- Lets a fitter level a crane's boom by shifting a roller toward or away from the mast.
- Housing hole: 30 mm, through a 15 mm plate with a 2 mm sheet under it.
- Roller stud: 22.225 mm in diameter, upright, entering from below. Its 35.7 mm shoulder bears against this part.
- The stud's axis must shift by at least 4 mm in total along the line to the mast.
- With the nut slack, a key in the stud's end turns stud and bush together. The nut, with a 44.5 mm washer on top of the plate, then clamps plate and sheet.
- Load: 5.1 kN sideways, about 17 mm below the shoulder.
- Dry, dusty, indoors. 1,600 a year.

A bush with its bore off centre gives the shift with nothing more than a key. The throw is 2.5 mm, so half a turn moves the stud 5 mm. More throw would soon use up the wall, which is down to 1.4 mm at its thinnest.

The bore is reamed to 22.2 mm, a light press on the stud, so the two turn as one. The journal is 29.94 mm, free to turn in the hole, and 16 mm long: 1 mm short of plate and sheet together, so the nut clamps those and not the bush. Below them a 42 × 3 mm flange holds the sheet up and fully supports the stud's shoulder, even off centre.

The average pressure in the bore is only 5,100 / (22.2 × 16) = 14 MPa, and the clamped shoulder takes the tilt, so free-cutting steel is enough. It is turned, bored off centre in a jig and zinc plated.

The part in build123d (millimetres):

```python
"""Eccentric bush."""

from build123d import *

EDGE = 1  # twice the chamfer on the journal's top end
ECCENTRIC = 2.5
BUSH_HOLE, BUSH_PLAY, BUSH_BORE, BUSH_L, BUSH_FLANGE_D, BUSH_FLANGE_T = 30, 0.06, 22.2, 16, 42, 3  # pressed on the stud
UP = (Align.CENTER, Align.CENTER, Align.MIN)

with BuildPart() as bush:
    Cylinder(BUSH_FLANGE_D / 2, BUSH_FLANGE_T, align=UP)
    Cylinder((BUSH_HOLE - BUSH_PLAY) / 2, BUSH_FLANGE_T + BUSH_L, align=UP)
    chamfer(bush.faces().sort_by(Axis.Z)[-1].edges(), EDGE / 2)
    with Locations((ECCENTRIC, 0)):
        Hole(BUSH_BORE / 2)

result = bush.part
```
